- Keeps the scroll of a hand-operated chuck from dropping off its hub. The chuck also stands on the table through this ring.
- Datum: the table's face on the chuck's axis, z up.
- Chuck body, cast iron: hub face at z = 7, from 66 to 100 mm across. Inside it a 66 mm pilot runs down into the table and centres the chuck.
- Three M8 screws on an 83 mm circle, at 60, 180 and 300 degrees, clamp the body to the table.
- Scroll: bore 100, underside at z = 7; it turns on the hub by hand.
- Two levers under the scroll sweep everything beyond 61 mm radius.
- The ring must stay on the hub when the chuck is off the table.
- Load: scroll and levers, about 2.5 kg, plus 150 N of hand force.
- Chuck grease and grinding dust. 300 needed yearly.

The ring fills the 7 mm between table and hub. The chuck's squareness therefore depends on its two faces being parallel, and turning gives that. C45 stands up to the scroll rubbing on it.

At 120 mm across it reaches 10 mm under the scroll all round and stops about 1 mm short of the levers. The bore is 67 mm, half a millimetre clear of the pilot on each side, so that the pilot alone centres the chuck.

Three 9 mm holes pass the clamping screws. On the same 83 mm circle, 30 degrees from them, three M5 countersunk screws hold the ring to the hub when the chuck is off the table. Their heads must not stand out, because the ring's underside sits flat on the table. A 90 degree countersink, 11.2 mm across, sinks them and leaves about 4 mm of the ring's thickness beneath.

CAD program (FreeCAD, mm):

```python
"""Retaining ring."""

from math import cos, radians, sin

import FreeCAD as App
import Part
from FreeCAD import Vector

CLEAR = {3: 3.4, 4: 4.5, 5: 5.5, 6: 6.6, 8: 9, 10: 11}  # ISO 273 clearance holes


def polar(r, angle, centre=(0, 0)):
    return centre[0] + r * cos(radians(angle)), centre[1] + r * sin(radians(angle))


def bolt_circle(d, count, start=0, centre=(0, 0)):
    return [polar(d / 2, start + i * 360 / count, centre) for i in range(count)]


PILOT_D = 66
CHUCK_SCREWS = bolt_circle(83, 3, 60)
RING_SCREWS = bolt_circle(83, 3, 30)
RING_D, RING_T, RING_BORE, COUNTERSINK = 120, 7, PILOT_D + 1, 11.2


def holes(piece, places, d):
    """Holes right through the piece."""
    for x, y in places:
        piece = piece.cut(Part.makeCylinder(d / 2, RING_T + 2, Vector(x, y, -1)))
    return piece


def countersunk(piece, places):
    """Seats for ISO 10642 M5 screws, from below."""
    piece = holes(piece, places, CLEAR[5])
    for x, y in places:
        # 90 degree countersink: as deep as its radius
        piece = piece.cut(Part.makeCone(COUNTERSINK / 2, 0, COUNTERSINK / 2, Vector(x, y, 0)))
    return piece


keeper = Part.makeCylinder(RING_D / 2, RING_T)
keeper = holes(keeper, [(0, 0)], RING_BORE)
keeper = holes(keeper, CHUCK_SCREWS, CLEAR[8])
keeper = countersunk(keeper, RING_SCREWS)

result = keeper
Part.show(result)
```
